- Holds one of the two hinge pins on which a drive wheel's carrier swings under a transport vehicle. Datum: the pin's axis, which is level.
- The vehicle's side rail offers a flat upright steel face, parallel to the axis and 60 mm from it, from 18 below the axis to 158 above.
- Pin: Ø20, with a head Ø48 × 5 on one side. An M6 screw through the head, 17.5 above the axis, keeps it in.
- On the other side sits a self-aligning bearing. Its inner ring may thrust on the lug's face, and its middle is 9 mm from that face.
- Load at the bearing: 5.5 kN vertical, 5 kN square to the rail, 3.2 kN along the pin.
- Nothing may hang more than 30 mm below the axis.
- 40 a year.

The load along the pin decides the thickness, since it bends the lug about its weak axis. I cut it from 20 mm S235 plate and weld it to the rail.

- The root is 86 high, from 6 below the axis to 80 above, all on the rail's flat. Sideways bending is 3.2 kN × 60 + 5 kN × 19 = 287 N m, or 50 MPa on 20 × 86. The vertical load adds 13 MPa, and the pull, which acts 37 below the root's middle, about 10.
- The sloping top edge carries the depth at the root down to a small nose.
- The nose reaches 24 beyond the axis and 24 below, which backs the Ø48 head and stays within the 30 allowed. Its two outer corners are rounded to 20.
- The Ø20 bore is reamed before welding, because the bearing takes up a small tilt. Chamfers of 0.5 lead the pin in.
- The M6 thread for the keeper is cut 17.5 above the bore's axis.

CAD program (build123d, mm):

```python
"""Pivot lug."""

from build123d import *

WIDTH = 1800
HALF = WIDTH / 2
BEAM_W = 100
INNER = HALF - BEAM_W  # inner face of a side rail
PIVOT_X = -740
PIVOT_D = 20
LUG_T = 20
KEEPER = 17.5
LEAD_IN = 0.5
PY = (0, 1, 0)
PZ = (0, 0, 1)
NZ = (0, 0, -1)
CUT, ON_BASE = Mode.SUBTRACT, (Align.CENTER, Align.CENTER, Align.MIN)


def facing(point, way, x_dir=None):
    """The place at a point whose z looks along way."""
    return Location(Plane(origin=point, x_dir=x_dir, z_dir=way))


def bosses(d, length, points, way=PZ, mode=Mode.ADD):
    with Locations(*[facing(p, way) for p in points]):
        Cylinder(d / 2, length, align=ON_BASE, mode=mode)


def holes(d, depth, points, way=NZ):
    bosses(d, depth, points, way, CUT)


def prism(points, thickness, plane=Plane.XY, radius=0, mode=Mode.ADD):
    with BuildSketch(plane) as outline:
        with BuildLine():
            Polyline(*points, close=True)
        make_face()
        if radius:
            fillet(outline.vertices(), radius)
    extrude(outline.sketch, amount=thickness, dir=plane.z_dir, mode=mode)


def along(y):
    """The plane at y on which sketches are drawn in x and z; it extrudes toward -y."""
    return Plane.XZ.offset(-y)


with BuildPart() as lug:
    root = -INNER - PIVOT_X
    prism([(root, -6), (-25, -24), (24, -24), (24, 24), (root, 80)], LUG_T, along(LUG_T / 2))
    fillet(lug.edges().filter_by(Axis.Y).group_by(Axis.X)[-1], 20)
    holes(PIVOT_D, LUG_T, [(0, -LUG_T / 2, 0)], PY)
    chamfer(lug.edges(Select.LAST).filter_by(GeomType.CIRCLE), LEAD_IN)
    holes(6, LUG_T, [(0, -LUG_T / 2, KEEPER)], PY)

result = lug.part
```
